- Carries the two foot pads of a gearbox's rocker pedal on their hub.
- Datum: the pivot axis, with "up" toward the rider's foot.
- The hub is steel, 18 mm wide, with a round top of 9 mm radius. Below the axis its sides run straight down to clamping lugs, which must stay free to close.
- The pads are 2 mm steel sheet. Their undersides lie flat in a plane 15.5 mm above the axis, from 24 to 66 mm out on either side.
- The rider stamps on one pad at a time with 250 N, centred up to 60 mm out.
- Hub and pads stay on for life. Mud, rain and washing.
- One per vehicle, 50,000 a year.

Everything here lies in one plane, so a flat blank does the job: 4 mm S355, which welds well to hub and pads, zinc plated with them afterwards.

The top edge is straight, 15.5 mm above the axis and 86 mm long between its rounded corners. Each pad rests on it from 24 to 43 mm out, which gives 19 mm of weld. The lower edge rises outward, because the bending moment falls that way. Where the pad begins, the arm is 10.9 mm deep: 250 × 36/(4 × 10.9²/6) = 114 MPa. At its ends it is down to 7 mm.

The opening for the hub is 18.1 mm wide with a 9.05 mm radius, so the arm drops over the hub and locates itself for welding. It embraces only the upper half and ends 1.5 mm below the axis. The lugs underneath stay free to close when the hub is clamped.

The model, in CadQuery:

```python
"""Pedal arm."""

import cadquery as cq

PEDAL_HUB_R = 9
LUG_L = 14.5
ARM_T = 4
ARM_BACK = 15.5

half = [(PEDAL_HUB_R + 1.2, -1.5), (PEDAL_HUB_R + 1.2, 2), (45, 8.5), (45, ARM_BACK)]  # it blends into the hub

arm = (
    cq.Workplane("XY")
    .polyline(half + [(-x, y) for x, y in half[::-1]])
    .close()
    .extrude(ARM_T)
)
arm = arm.edges("|Z").filter(lambda e: abs(e.Center().y - 2) < 0.1).fillet(4)
arm = arm.faces("<X or >X").edges("|Z").fillet(2)

hub_slot_w = 2 * PEDAL_HUB_R + 0.1
hub_slot = (
    cq.Workplane("XY")
    .center(0, -LUG_L / 2)
    .slot2D(LUG_L + hub_slot_w, hub_slot_w, 90)
    .extrude(ARM_T)
)

result = arm.cut(hub_slot)
```
